We need the trim panel for the top of a small drone, with the power key in it. Measure y aft from the nose camera's axis and heights from the floor.

The panel lies flush in a recess of the top shell, 12.3 mm wide, with a round front end at y 55.25 and open at the tail, y 113.5. The deck is crowned: 480 mm radius along, 135 mm across, highest at y 38, height 51. From y 75 aft, a ledge 1.15 mm under the surface, about 2 mm wide along each side, carries the panel. Forward of that it is unsupported, save for a stop 2.55 mm under the surface at the front tip.

The switch's button is at y 61.6 on the centreline, top at height 42.4, and needs 2.5 N over 0.25 mm. A light bar 4.4 mm wide shows along the centreline from y 74 to the tail and is bonded from beneath. 100,000 a year, used in sunlight.

The key and the trim can be one ABS moulding, because the ledge stops at y 75 and leaves the front free to bend. It must be a UV-stabilised grade: plain ABS yellows and turns brittle in sunlight, and the key could then crack at its bend. The panel is 1.15 mm thick to lie flush, and 11.8 mm wide, which leaves 0.25 mm each side so that the key does not rub.

A 2.2 mm plunger reaches down to 0.4 mm above the button, so a slightly low panel does not hold the switch on. Pressing moves the plunger 0.65 mm, 13.4 mm from the bend. As a cantilever 11.8 mm wide that takes about 3 N, besides the switch's 2.5 N.

A 4.6 mm slot, open at the tail, takes the light bar and leaves two legs of 3.6 mm to bond on the ledge. At the bend they carry 3 x 13.4 = 40 N mm, about 25 MPa, which ABS stands for a short press. The power mark is sunk 0.25 mm, so it cannot wear off as print would.

The part in build123d (millimetres):

```python
"""Deck panel. Its front end is the power key; the rest is bonded into the deck."""

import math
from functools import cache
from build123d import *

DRAFT = 1  # degrees
CREST_Y, CREST_Z, DECK_R_ALONG, DECK_R_ACROSS = 38, 51, 480, 135
JACKET_TAIL = 113.5
PANEL_W = 11.8
PANEL_FRONT = 55.5
PANEL_T = 1.15
KEY_Y = 61.6
KEY_GAP = 0.4
STRIP_W, STRIP_Y, PANEL_END = 4.4, 74, JACKET_TAIL - 0.2  # the light strip runs out with the panel
SYMBOL_R, SYMBOL_W, SYMBOL_DEEP = 2.9, 0.6, 0.25
BOARD_T = 1
BOARD_Z = 36.4
BOARD_TOP = BOARD_Z + BOARD_T
SWITCH_H = 5


def slope(degrees):
    return math.tan(math.radians(degrees))


def outline(corners, inset=0.0):
    """A closed wire through corners (x, y) or (x, y, radius), moved inward by inset."""
    points = [Vector(c[0], c[1]) for c in corners]
    sense = math.copysign(1, sum(a.cross(b).Z for a, b in zip(points, points[1:] + points[:1])))
    bends = []
    for k, corner in enumerate(corners):
        come, go = (points[k] - points[k - 1]).normalized(), (points[(k + 1) % len(points)] - points[k]).normalized()
        turn = math.atan2(come.cross(go).Z, come.dot(go))
        tip = points[k] + Vector(0, 0, sense).cross(come + go).normalized() * (inset / math.cos(turn / 2))
        r = max(corner[2] - inset * sense * math.copysign(1, turn), 0.15) if len(corner) > 2 else 0
        reach = r * math.tan(abs(turn) / 2)
        bends.append((tip - come * reach, tip + (go - come).normalized() * (r / math.cos(turn / 2) - r), tip + go * reach, r))
    edges = []
    for (a, middle, b, r), following in zip(bends, bends[1:] + bends[:1]):
        edges += [Edge.make_three_point_arc(a, middle, b)] if r else []
        edges += [Edge.make_line(b, following[0])] if (following[0] - b).length > 1e-6 else []
    return Wire(edges)


def prism(corners, z0, z1, inset=0.0, draft=DRAFT, on=Plane.XY):
    """The outline at z0, drawn to z1 and narrowing on the way by draft."""
    ends = ((z0, inset), (z1, inset + abs(z1 - z0) * slope(draft)))
    return Solid.make_loft([on.offset(z) * outline(corners, by) for z, by in ends], ruled=True)


def pegs(d, z0, z1, spots=((0, 0),), draft=0.0, d1=None, on=Plane.XY):
    """A round of diameter d at z0 on each spot, narrowing toward z1 by draft or to d1."""
    height = abs(z1 - z0)
    d1 = d - 2 * height * slope(draft) if d1 is None else d1
    planes = [Plane(on.from_local_coords((x, y, z0)), x_dir=on.x_dir, z_dir=on.z_dir * math.copysign(1, z1 - z0)) for x, y in spots]
    return [Solid.make_cylinder(d / 2, height, p) if d1 == d else Solid.make_cone(d / 2, d1 / 2, height, p) for p in planes]


def deck_z(x, y):
    rise = DECK_R_ALONG - DECK_R_ACROSS + math.sqrt(DECK_R_ACROSS ** 2 - x ** 2)
    return CREST_Z - DECK_R_ALONG + math.sqrt(rise ** 2 - (y - CREST_Y) ** 2)


@cache
def crown(drop=0.0):
    """All that lies under the deck's surface, lowered by drop."""
    arc = Edge.make_spline([(x, CREST_Y, deck_z(x, CREST_Y) - drop) for x in range(-35, 36, 10)])
    foot = Wire.make_polygon([arc @ 1, (35, CREST_Y, 15), (-35, CREST_Y, 15), arc @ 0], close=False)
    axis = Axis((0, CREST_Y, CREST_Z - DECK_R_ALONG), (-1, 0, 0))
    return Solid.revolve(Face(Wire([arc, *foot.edges()])).rotate(axis, -6), 18, axis)


def panel_plan(grow=0.0, end=JACKET_TAIL + 3):
    half = PANEL_W / 2 + grow
    return [(-half, PANEL_FRONT - grow, half), (half, PANEL_FRONT - grow, half), (half, end), (-half, end)]


def strip_plan(width, y0, y1):
    half = width / 2
    return [(-half, y0, 1.4), (half, y0, 1.4), (half, y1), (-half, y1)]


key = Plane((0, KEY_Y, deck_z(0, KEY_Y) - SYMBOL_DEEP), (1, 0, 0), (0, KEY_Y - CREST_Y, DECK_R_ALONG))
with BuildPart() as panel:
    add(prism(panel_plan(0, PANEL_END), 38, 55, draft=0))
    add(prism(strip_plan(STRIP_W + 0.2, STRIP_Y - 0.1, JACKET_TAIL), 37, 56, draft=0), mode=Mode.SUBTRACT)
    with BuildSketch(key):  # the key's sunk mark
        Circle(SYMBOL_R + SYMBOL_W / 2)
        Circle(SYMBOL_R - SYMBOL_W / 2, mode=Mode.SUBTRACT)
        with Locations((0, -SYMBOL_R)):
            Rectangle(2.6, 3, mode=Mode.SUBTRACT)
        with Locations((0, -SYMBOL_R / 2)):
            Rectangle(SYMBOL_W, SYMBOL_R + 1)
    extrude(amount=1, mode=Mode.SUBTRACT)
    add(crown(), mode=Mode.INTERSECT)
    add(crown(PANEL_T), mode=Mode.SUBTRACT)
    add(pegs(2.2, deck_z(0, KEY_Y) - PANEL_T / 2, BOARD_TOP + SWITCH_H + KEY_GAP, [(0, KEY_Y)], DRAFT))  # plunger

result = panel.part
```
